The outside of a toy robot's wheel needs a coloured, rounded cover that hides the hub. Measure x outwards along the axle from the robot's middle; mm.

- The cover rests on the tyre's soft outer face, at x 50.6, between radius 23.2 and about 25.
- The hub's rim ends at x 50.35. Its bore has a radius of 21.8 down to a ledge at x 44.8, which faces inwards; below the ledge the radius is 22.45.
- Three windows through the hub's web, 6.5 wide, 120° apart, from radius 19.9 to 21.8, lead to that ledge.
- The hub's middle stands out to x 56.4, with a radius of 3.1.
- Fitted by hand in one push, with no tool. A child must not pull it off: 90 N.
- No sharp edges; 0.85 m drops.
- Nothing may stand out past x 65.

200,000 a year, two on each toy.

Fitting in one push points to snap hooks moulded with the cover. ABS bends far enough for a single snap, and injection moulding gives dome and hooks in one shot, with a small slide for each barb.

The dome is 1.6 mm thick and 48.4 mm across. It reaches x 58.5, which leaves 0.5 mm over the hub's middle.

Three hooks, 6 mm wide and about 1.1 mm thick, pass through the windows. Each barb stands out 0.6 mm and must bend in by 0.55 mm at the bore. Over a free length of 5.8 mm the strain is 1.5 × 1.15 × 0.55 / 5.8² = 2.8%, which suits a snap made once. The strain peaks where each hook meets the dome, on the side that this bend stretches. A sharp corner there would more than double it and could crack the hook. A radius of 0.3 mm keeps the peak to about 1.4 × 2.8 = 3.9%, and ABS bears about 6% once. The radius lies below x 50.6, so that the barb's slide can draw out under the dome's rim. Where the hub's rim ends, at x 50.35, it reaches a radius of 22.05 − √(0.3² − 0.05²) = 21.75, inside the bore's 21.8. With the cap pressed 0.1 mm into the tyre it reaches 21.79, which still clears.

The catching face is square to the pull, so the barbs don't cam out. At 90 N the three hooks carry 90 / (3 × 6 × 1.1) = 4.5 MPa in tension. The ledge bears on the barbs about 0.9 mm outside the hooks' middle, which also bends each hook: 30 × 0.9 / (6 × 1.1² / 6) = 22 MPa. Together that is 27 MPa, below the 40 MPa or so at which ABS yields. They catch at x 44.77, level with the ledge to 0.03 mm, and the soft tyre takes up the tolerance.

CAD program (CadQuery, mm):

```python
"""Wheel cap. Its z is the brief's x: outwards along the axle, from the robot's middle."""

import math
import cadquery as cq

THIN = 1.6  # the dome's wall
TYRE_FROM = 42.6
TYRE_W = 8
TYRE_TO = TYRE_FROM + TYRE_W
RIM_IN = 21.8
LEDGE_X = 44.8
CAP_EDGE = [(24.2, TYRE_TO + 0.8), (20.5, 54), (13, 56.9), (0, 58.5)]
HOOKS, HOOK_W, HOOK_T, BARB, HOOK_R, HOOK_CATCH = 3, 6, 1.1, 0.6, RIM_IN - 0.05, LEDGE_X - 0.03
ROOT_R = 0.3  # where a hook meets the dome, on the side that is stretched as it snaps in; it lies below the dome's rim, so that the slide draws out


def cap_dome(inset):
    leans = (0.8, 0.5, 0.25, 0)  # of the dome's normal, from the axle
    points = [(r - inset * lean, z - inset * math.sqrt(1 - lean ** 2)) for (r, z), lean in zip(CAP_EDGE, leans)]
    return (
        cq.Workplane("XZ")
        .moveTo(*points[0])
        .spline(points[1:], tangents=[(-0.7, 0.7), (-1, 0)], includeCurrent=True)
        .lineTo(0, TYRE_TO - inset)
        .lineTo(points[0][0], TYRE_TO - inset)
        .close()
        .revolve(360, (0, 0), (0, 1))
    )


def round_hooks(corners, wide=HOOK_W):
    """That section, swept over the width of each of the cap's hooks."""
    sweep = math.degrees(wide / RIM_IN)
    first = cq.Workplane("XZ").polyline(corners).close().revolve(sweep, (0, 0), (0, 1))
    return [first.rotate((0, 0, 0), (0, 0, 1), 360 * k / HOOKS - sweep / 2) for k in range(HOOKS)]


out, catch, tip = HOOK_R, HOOK_CATCH, LEDGE_X - 1.6
cap = cap_dome(0).cut(cap_dome(THIN))
for hook in round_hooks([(out - HOOK_T - 0.1, TYRE_TO + 2.6), (out + 1.6, TYRE_TO + 1), (out + 1.6, TYRE_TO), (out, TYRE_TO), (out, catch), (out + BARB, catch),
                         (out + BARB, catch - 0.4), (out - 0.1, tip), (out - HOOK_T + 0.05, tip)]):
    cap = cap.union(hook)

result = (
    cap.edges("%CIRCLE")
    .filter(lambda e: abs(e.radius() - out) < 0.01 and abs(e.Center().z - TYRE_TO) < 0.01)
    .fillet(ROOT_R)
)
```
